- Purpose: tie the tops of two upright side plates together, so that the axle holes below stay in line.
- Plates: inner faces 68 mm apart, 2.5 mm thick, 18 mm wide at this height.
- Each plate has one mortise, 8.2 mm fore and aft by 2.5 mm high, centred 18.25 mm above the axle.
- A gear of 15 mm radius turns on the axle directly below; keep clear of it.
- Fastener in the kit: washer-head tapping screw 2.3 × 7 mm, driven from outside the plates.
- Load: light handling by children; it should not work loose when the toy hits a wall.
- Dry indoor use, 20,000 a year.

A flat tie between two slots needs no more than a strip of 2.5 mm plywood, cut by laser. It fills the mortise height and leaves 2 mm above the gear: its underside is 17 mm above the axle and the teeth reach 15 mm.

The body is 68 mm long and 13 mm wide. That leaves a 2.5 mm shoulder on each side of the 8 mm tenon to square the plate, and it stays inside the plate's 18 mm width.

Each tenon is 2.2 mm long, so it ends 0.3 mm under the plate's outer face and the screw head clamps the plate against the shoulders. The screw cuts its thread in a slit 1.6 mm wide. The slit runs 5 mm inward from the shoulder, half a millimetre more than the screw's reach.

The part in FreeCAD (millimetres):

```python
"""Cross strip. Its underside lies on z = 0, which is 17 mm above the axle; x runs from plate to plate."""

import FreeCAD as App
import Part
from FreeCAD import Vector

PLY = 2.5  # the shop sets this to each batch of sheet as measured, so that the mortises stay snug
TENON = 8
TENON_L = PLY - 0.3  # ends under the face, so that the screw pulls the shoulder home
SLIT_W, SLIT_L = 1.6, 7.5
LEAD_IN = 0.3
PLATE_GAP = 68
STRIP_W = 13


def slit_tenon(width=TENON, slits=(0,), length=TENON_L, slit_l=SLIT_L):
    """A tenon that points to +y from its shoulder at y = 0, and the slits that its screws cut into."""
    outline = Part.makePolygon([
        Vector(-width / 2, 0, 0),
        Vector(width / 2, 0, 0),
        Vector(width / 2, length - LEAD_IN, 0),
        Vector(width / 2 - LEAD_IN, length, 0),
        Vector(-width / 2 + LEAD_IN, length, 0),
        Vector(-width / 2, length - LEAD_IN, 0),
        Vector(-width / 2, 0, 0),
    ])
    tenon = Part.Face(outline).extrude(Vector(0, 0, PLY))
    cuts = [Part.makeBox(SLIT_W, slit_l, PLY, Vector(x - SLIT_W / 2, PLY - slit_l, 0)) for x in slits]
    return tenon, Part.makeCompound(cuts)


def side_tenons(ys):
    """Where a cross piece has its tenons for the two side plates."""
    return [
        App.Placement(Vector(side * PLATE_GAP / 2, y, 0), App.Rotation(Vector(0, 0, 1), -90 * side))
        for side in (1, -1)
        for y in ys
    ]


tenon, slit = slit_tenon()
strip = Part.makeBox(PLATE_GAP, STRIP_W, PLY, Vector(-PLATE_GAP / 2, -STRIP_W / 2, 0))
for place in side_tenons((0,)):
    strip = strip.fuse(tenon.transformed(place.toMatrix()))
    strip = strip.cut(slit.transformed(place.toMatrix()))

result = strip.removeSplitter()
Part.show(result)
```
